This body joins motor, nut and two fingers of a fruit gripper. Axes start at the tool flange: z toward the fruit, x across the fingers, y right-handed (mm).

- Base below: top at z 24, 70 across, four M3 on a 60 circle at 45 degrees.
- Motor: 36 across, front face at z 29.3, ears for 2.9 tapping screws at y ±22. A 2 thick rubber seal lies on that face.
- Its driver fills x 19 to 27, y ±16, up to z 28.
- Nut: 26 by 10 by 12 (x, y, z), centre moving from z 37.3 to 51.7; it ends against a rubber disc 14 across and 2 thick. It runs on an M6 screw that ends at z 59. Its 3 mm pins, at x 9 out to y −13 and at x −9 out to y 13, work the fingers, which reach in to x ±5.
- Fingers: 8 thick, on 4 mm shoulder screws 30 long at x ±47, z 45. The +x finger lies at y −5.5 to −13.5, the other opposite. They swing up to 11.5 degrees.
- Loads: 140 N from the nut, 75 N at each pivot.
- Rain and juice must drain.
- 40 a year.

Crossing slots, a motor bore and blind pockets meet in one small body. A mould would need several slides and never pay at 40 a year, so the palm is printed in PA12, which also stands juice and rain.

Each finger runs in a slot of 8.6 mm, 0.3 mm free on either side. Its shoulder screw is held on both sides of the slot. The thinner web is 3.2 mm; even alone it would bear only 75 / (4 × 3.2) = 6 MPa. The slots are open toward the fruit, so water leaves through them.

The motor enters a 37 mm bore from below and is screwed into two bosses with 2.3 mm pilot holes. The nut's way is 26.6 mm wide, which keeps the nut from turning. Above it a shallow pocket holds the rubber disc under about 3 mm of roof. Four sunk screws fix the palm through a 3.3 mm flange.

The model, in FreeCAD:

```python
"""Palm."""

import math
import FreeCAD as App
import Part
from FreeCAD import Vector

CLEAR = {3: 3.4, 4: 4.5, 5: 5.5, 6: 6.6, 8: 9, 10: 11}  # clearance holes
PILOT = 2.3  # for 2.9 tapping screws in nylon
EPOXY = 0.4
PLAY = 0.6
WRIST_D = 86
GRIP_BASE_H, PALM_PCD, GRIP_MOTOR_Z, GRIP_EARS = 24, 60, 31.3, 44  # from the tool flange
PALM = (112, 38)
PALM_TOP = 62
FINGER_PIVOT = (47, 45)
NUT = (26, 10, 12)
FINGER_T = 8
FINGER_Y = 5.5
PIVOT_SCREW, PIVOT_HEAD_Y = (4, 30, 3, 6), 17  # shoulder and its length, thread and its length
GRIP_OPEN = 6.7
GRIP_SEAL, GRIP_BUFFER, GRIP_BORE = (6.5, 37.6, 2), (6.5, 14, 2), 37  # rubber at both ends of the nut's way
GRIP_DRIVER = (6, 32, 24)
GRIP_DRIVER_X = 21


def polar(radius, angle, centre=(0, 0)):
    return centre[0] + radius * math.cos(math.radians(angle)), centre[1] + radius * math.sin(math.radians(angle))


def circle_of(d, count, start=0):
    return [polar(d / 2, start + 360 * i / count) for i in range(count)]


def both(points):
    """The points and their mirror images on the other side."""
    return [(x, k * y) for x, y in points for k in (1, -1)]


def outline(corners, y=0):
    """A face through the corners (x, z), rounded where they have a radius."""
    points = [Vector(c[0], y, c[1]) for c in corners]
    ends, arcs = [], []
    for i, c in enumerate(corners):
        p = points[i]
        if len(c) > 2:
            a = (points[i - 1] - p).normalize()
            b = (points[(i + 1) % len(points)] - p).normalize()
            half = a.getAngle(b) / 2
            reach = c[2] / math.tan(half)
            middle = p + (a + b).normalize() * (c[2] / math.sin(half) - c[2])
            start, end = p + a * reach, p + b * reach
            arcs.append(Part.Arc(start, middle, end).toShape())
            ends.append((start, end))
        else:
            arcs.append(None)
            ends.append((p, p))
    edges = []
    for i, arc in enumerate(arcs):
        if arc:
            edges.append(arc)
        edges.append(Part.LineSegment(ends[i][1], ends[(i + 1) % len(ends)][0]).toShape())
    return Part.Face(Part.Wire(edges))


def disc(d, z0, z1, at=((0, 0),)):
    return [Part.makeCylinder(d / 2, z1 - z0, Vector(x, y, z0)) for x, y in at]


def block(w, h, z0, z1, at=(0, 0), r=0):
    box = Part.makeBox(w, h, z1 - z0, Vector(at[0] - w / 2, at[1] - h / 2, z0))
    if r:
        box = box.makeFillet(r, [e for e in box.Edges if abs(e.CenterOfMass.z - (z0 + z1) / 2) < 0.01])
    return box


ALONG_Y = Vector(0, 1, 0)
BASE_FLOOR = 4
GRIP_FACE_Z, NUT_TOP = GRIP_MOTOR_Z - GRIP_SEAL[2], FINGER_PIVOT[1] + NUT[2] / 2 + GRIP_OPEN

(w, t), (px, pz), lid = PALM, FINGER_PIVOT, GRIP_MOTOR_Z + 2
side, roof = FINGER_Y + FINGER_T + PLAY / 2, NUT_TOP + 1

palm = outline([(-w / 2 + 20, lid - 2), (w / 2 - 20, lid - 2), (w / 2 + 2, pz - 8, 7), (w / 2 - 2, pz + 9, 7), (14, PALM_TOP + 1, 60), (-14, PALM_TOP + 1, 60), (2 - w / 2, pz + 9, 7), (-w / 2 - 2, pz - 8, 7)], t / 2).extrude(Vector(0, -t, 0))
palm = palm.makeFillet(3, [e for e in palm.Edges if abs(abs(e.CenterOfMass.y) - t / 2) < 0.01 and e.CenterOfMass.z > lid - 1.9])

r = WRIST_D / 2 - 8
base = outline([(0, GRIP_BASE_H), (r, GRIP_BASE_H), (r, lid - 5), (r - 1, lid - 4), (27, lid - 4), (25, lid + 2), (0, lid + 2)]).revolve(Vector(0, 0, 0), Vector(0, 0, 1), 360)
posts = disc(6.5, GRIP_MOTOR_Z, pz - 3, both([(0, GRIP_EARS / 2)]))
palm = palm.fuse(base).removeSplitter()
for post in posts:
    palm = palm.fuse(post)
palm = palm.removeSplitter()

cuts = disc(GRIP_BORE, GRIP_BASE_H, GRIP_MOTOR_Z)
cuts.append(block(9, GRIP_EARS + 9, GRIP_BASE_H, GRIP_FACE_Z, r=4))
cuts.append(block(NUT[0] + PLAY, 2 * side, GRIP_MOTOR_Z, roof))  # the nut's way
cuts += disc(GRIP_BUFFER[1] + EPOXY, roof, NUT_TOP + GRIP_BUFFER[2])
for k in (1, -1):  # a slot for each finger
    y = -k * (FINGER_Y + FINGER_T / 2)
    cuts.append(block(w / 2, FINGER_T + PLAY, GRIP_MOTOR_Z, roof, (k * w / 2 - k * 18, y)))
    cuts.append(block(34, FINGER_T + PLAY, GRIP_MOTOR_Z, PALM_TOP + 2, (k * (px + 3), y)))
for k in (1, -1):  # a shoulder screw through each finger, its head on the finger's side
    for d, y0, y1 in (
        (PIVOT_SCREW[0] + 0.3, -t, t),
        (7.5, -k * PIVOT_HEAD_Y, -k * t),
        (8.5, k * (PIVOT_SCREW[1] - PIVOT_HEAD_Y), k * t),
    ):
        cuts.append(Part.makeCylinder(d / 2, abs(y1 - y0), Vector(k * px, min(y0, y1), pz), ALONG_Y))
cuts += disc(CLEAR[3], GRIP_BASE_H, lid + 2, circle_of(PALM_PCD, 4, 45))
cuts += disc(6, lid - 6, PALM_TOP, circle_of(PALM_PCD, 4, 45))
cuts.append(block(GRIP_DRIVER[0] + 8, GRIP_DRIVER[1] + 1, GRIP_BASE_H, BASE_FLOOR + GRIP_DRIVER[2] + 0.5, (GRIP_DRIVER_X + GRIP_DRIVER[0] / 2 - 3.5, 0)))  # room for the driver
cuts += disc(PILOT, GRIP_FACE_Z, pz - 4, both([(0, GRIP_EARS / 2)]))
for tool in cuts:
    palm = palm.cut(tool)

result = palm.removeSplitter()
Part.show(result)
```
